- The tilting link of a robot's wrist: it hangs between two fork ears and carries the tool's reducer. Datum: the point where tilt axis and tool axis cross.
- Fork: gap 92 mm wide; its throat is 62 mm from the tilt axis. Its ears reach 59 mm above and below that axis and 64 mm in front of it, zero plate included.
- Tilt: 108 degrees either way from straight ahead.
- Near side: tilt reducer's output face at 30 mm, 56 mm spigot, six M5 threads on a 32 mm circle, 4 mm dowel at radius 22. Its screws can be driven only from the far side.
- Far side: bearing carrier with 42 mm spigot, flange at 44 mm, four M4 on a 51 mm circle.
- Tool side: bearing housing with 42 mm spigot, flange at 70 mm; 79 mm reducer, six M4 on a 71 mm circle; dust ring, 84 mm, from 86 to 95 mm.
- Two 32 mm mitre gears meet at the centre in grease.
- Peak torque: 96 N m tilt, 44 N m tool.
- Mist, dust. 600 a year.

Two drives meet inside, so this is a gearbox as well as a link. I make it a barrel of 54 mm radius, 88 mm wide, with a nose along the tool axis. The barrel clears the ears by 2 mm a side and the fork's throat by 8 mm. The pad for the zero plate stands out to 57 mm and passes the throat with 5 mm to spare, or 3 mm with its plate and screws. The nose is wider than the gap only from 75 mm out, beyond the ears.

Every kilogram here loads the whole arm, so it is A356. A sand casting with one core gives the gear room and keeps the barrel's wall at 10 mm.

The near side is closed by an 8 mm web against the reducer. Its six screws are driven through the far 42 mm bore: heads on the 32 mm circle span 40.5 mm, and the seat behind that bore is 41.2 mm. The holes for these screws pierce the web, so its joint face on the reducer is made up with flange sealant to keep the grease in. Both 42 mm bores also pass a gear already mounted on its shaft, so each gear set can be built on the bench.

All seats are bored from the common centre, which sets the gears square. Two threaded holes in the barrel let grease in and out.

The model, in CadQuery:

```python
"""Wrist body."""

import math
import cadquery as cq

STOCK = 3                               # on faces that are machined
LEAD_IN = 0.5
TIGHT = 0.02                            # a seat under its bearing or dowel; a dowel slips in a hole that much over
J5_MARK_X, J5_MARK_Y = (61, 55.5), (-52, -38)   # zero plates on the near ear and the wrist body
WRIST_R, WRIST_HALF, WRIST_WALL = 54, 44, 10
NOSE_R, NOSE_STEP, NOSE_END, NOSE_LIP = (43, 48), 74, 95, (103, 50)
NOSE_RING_SEAT = (84, 86)
J6_MARK = (4, 0.8)                      # the groove in lip, nose ring and flange takes a gauge key at zero
CARTRIDGE_D, CARTRIDGE_NOSE, TRUNNION_PCD = 42, 30, 51
WRIST_PLUG_ANGLES = (15, 270)
J6_SEAT = 70


class WAVE20:
    pilot, face, out_d = 72, 30, 56     # from the wrist centre
    out_pcd, out_screw, out_count = 32, 5, 6
    dowel = (4, 22)


class WAVE17:
    d, case_pcd, case_screw, case_count = 79, 71, 4, 6


MARK, MARK_PITCH = (22, 10, 1.5), 12    # zero plates


def polar(radius, angle):
    return radius * math.cos(math.radians(angle)), radius * math.sin(math.radians(angle))


def ring(pcd, count, first=0):
    return [polar(pcd / 2, first + 360 * k / count) for k in range(count)]


def turned(profile):
    """Revolves (radius, height) points about Z."""
    return cq.Workplane("XZ").polyline(profile).close().revolve(360, (0, 0), (0, 1))


PITCH = {3: 0.5, 4: 0.7, 5: 0.8, 6: 1, 8: 1.25, 10: 1.5, 12: 1.75}
TAP_DRILL = {3: 2.5, 4: 3.3, 5: 4.2, 6: 5, 8: 6.8, 10: 8.5, 12: 10.2}
CLEAR = {3: 3.4, 4: 4.5, 5: 5.5, 6: 6.6, 8: 9, 10: 11, 12: 13.5}
POINT = 0.3     # height of a drill's point, in diameters


def sunk(face, profile, spots=((0, 0),)):
    """A turned shape at each spot of a face; heights are along the face's normal."""
    tool = turned(profile).val()
    return face.pushPoints(list(spots)).eachpoint(lambda place: tool.moved(place), True)


def tapped(face, spots, m, depth):
    r, core, drilled = m / 2, TAP_DRILL[m] / 2, depth + 2 * PITCH[m]
    return sunk(face, [(0, 0), (r, 0), (r, -depth), (core, -depth), (core, -drilled), (0, -drilled - POINT * TAP_DRILL[m])], spots)


def dowel_hole(face, unit):
    d, drill, drilled = unit.dowel[0] - TIGHT, unit.dowel[0] - 0.2, unit.dowel[0] + 1.5
    return sunk(face, [(0, 0), (d / 2, 0), (d / 2, -drilled), (drill / 2, -drilled), (0, -drilled - POINT * drill)], [(unit.dowel[1], 0)])


def bore(face, d, depth):
    return face.circle(d / 2).extrude(-depth)


def seat(face, d, depth):
    """A round seat with a chamfer at its mouth."""
    r = d / 2
    return sunk(face, [(0, 0), (r + LEAD_IN, 0), (r, -LEAD_IN), (r, -depth), (0, -depth)])


def near(height):
    return cq.Workplane("XZ").workplane(offset=height)                       # from the wrist centre


def far(height):
    return cq.Workplane("ZX").workplane(offset=height)


def nose(height):
    return cq.Workplane(cq.Plane((0, 0, -height), (1, 0, 0), (0, 0, -1)))


def wrist_mark(height=0):
    return cq.Workplane(cq.Plane((-J5_MARK_X[1] - height, J5_MARK_Y[1], 0), (0, 0, 1), (-1, 0, 0)))


# casting
half, (lip_end, lip_span) = WRIST_HALF + STOCK, NOSE_LIP
nose_profile = (
    cq.Sketch()
    .polygon([(0, 0), (NOSE_R[0], 0), (NOSE_R[1] - 2, -NOSE_STEP - 2), (NOSE_R[1], -NOSE_STEP - 7),
              (NOSE_R[1], -lip_end), (0, -lip_end), (0, 0)])
    .vertices(cq.selectors.BoxSelector((NOSE_R[0], -NOSE_STEP - 8, -1), (NOSE_R[1] + 1, -NOSE_STEP - 1, 1)))
    .fillet(6)
)
wrist = cq.Workplane("XZ").placeSketch(nose_profile).revolve(360, (0, 0), (0, 1))
beside_lip = (
    nose(NOSE_END)
    .polyline([(0, 0), polar(90, 90 + lip_span), (-90, 0), (-90, -90), (90, -90), (90, 0), polar(90, 90 - lip_span)])
    .close()
    .extrude(10)
)
barrel = cq.Workplane("XZ").circle(WRIST_R).extrude(half, both=True)
mark_pad = (
    wrist_mark(-6)
    .placeSketch(cq.Sketch().rect(MARK[0] + 4, MARK[1] + 4).vertices().fillet(2))
    .extrude(6, taper=5)
)
wrist = wrist.cut(beside_lip).union(barrel).union(mark_pad)

J5_WEB = -WAVE20.face + 8
wrist_room = (
    far(J5_WEB + 2)
    .circle(WRIST_R - WRIST_WALL)
    .extrude(WRIST_HALF - 18 - J5_WEB - 2)
    .edges("%CIRCLE")
    .fillet(6)
)
wrist = wrist.cut(wrist_room)

# sides
sides = (
    cq.Workplane("XY", origin=(0, 0, -NOSE_STEP))
    .pushPoints([(0, WRIST_HALF + 5), (0, -WRIST_HALF - 5)])
    .rect(2 * WRIST_R + 10, 10)
    .extrude(NOSE_STEP + WRIST_R + 5)
)
wrist = wrist.cut(sides)

# near side: room for the reducer, output pilot, dowel, J5 output screws
output_screws = (
    near(WAVE20.face)
    .pushPoints(ring(WAVE20.out_pcd, WAVE20.out_count, 180 / WAVE20.out_count))
    .circle(CLEAR[WAVE20.out_screw] / 2)
    .extrude(-(J5_WEB + WAVE20.face + 2))
)
wrist = (
    wrist
    .cut(bore(near(WRIST_HALF), WAVE20.pilot + 2, WRIST_HALF - WAVE20.face - 5))
    .cut(seat(near(WAVE20.face + 5), WAVE20.out_d, 5))
    .cut(dowel_hole(near(WAVE20.face), WAVE20))
    .cut(output_screws)
)

# far side: trunnion pilot, screw seats, trunnion screws
wrist = (
    wrist
    .cut(seat(far(WRIST_HALF), CARTRIDGE_D, 20))
    .cut(bore(far(J5_WEB + STOCK), CARTRIDGE_D - 0.8, STOCK))
    .cut(tapped(far(WRIST_HALF), ring(TRUNNION_PCD, 4, 45), 4, 12))
)

# nose: lip, seat of the nose ring, room for the reducer, cartridge pilot, zero mark, case screws
zero_mark = nose(lip_end).center(0, NOSE_R[1] - 2).rect(J6_MARK[0], 14).extrude(-6)
case_spots = ring(WAVE17.case_pcd, WAVE17.case_count, 180 / WAVE17.case_count)
wrist = (
    wrist
    .cut(bore(nose(lip_end + 1), NOSE_RING_SEAT[0] + 4, lip_end - NOSE_END + 1))
    .cut(seat(nose(NOSE_END), NOSE_RING_SEAT[0], NOSE_END - NOSE_RING_SEAT[1]))
    .cut(bore(nose(NOSE_RING_SEAT[1]), WAVE17.d + 1, NOSE_RING_SEAT[1] - J6_SEAT))
    .cut(seat(nose(J6_SEAT), CARTRIDGE_D, J6_SEAT - CARTRIDGE_NOSE + 1))
    .cut(zero_mark)
    .cut(tapped(nose(J6_SEAT), case_spots, WAVE17.case_screw, 10))
)

# set screws of the nose ring, through both walls
nose_set_screws = (
    cq.Workplane("XZ", origin=(0, 0, -(NOSE_RING_SEAT[1] + NOSE_END) / 2))
    .circle(3 / 2)
    .extrude(NOSE_R[1] + 1, both=True)
)
wrist = wrist.cut(nose_set_screws)

# grease plugs
for angle in WRIST_PLUG_ANGLES:
    x, z = polar(1, -angle)
    plug = cq.Workplane(cq.Plane((WRIST_R * x, 5, WRIST_R * z), (0, 1, 0), (x, 0, z)))
    wrist = wrist.cut(bore(plug, 6, WRIST_WALL + 0.5))

# zero plate
wrist = wrist.cut(tapped(wrist_mark(), [(-MARK_PITCH / 2, 0), (MARK_PITCH / 2, 0)], 3, 5.5))

result = wrist
```
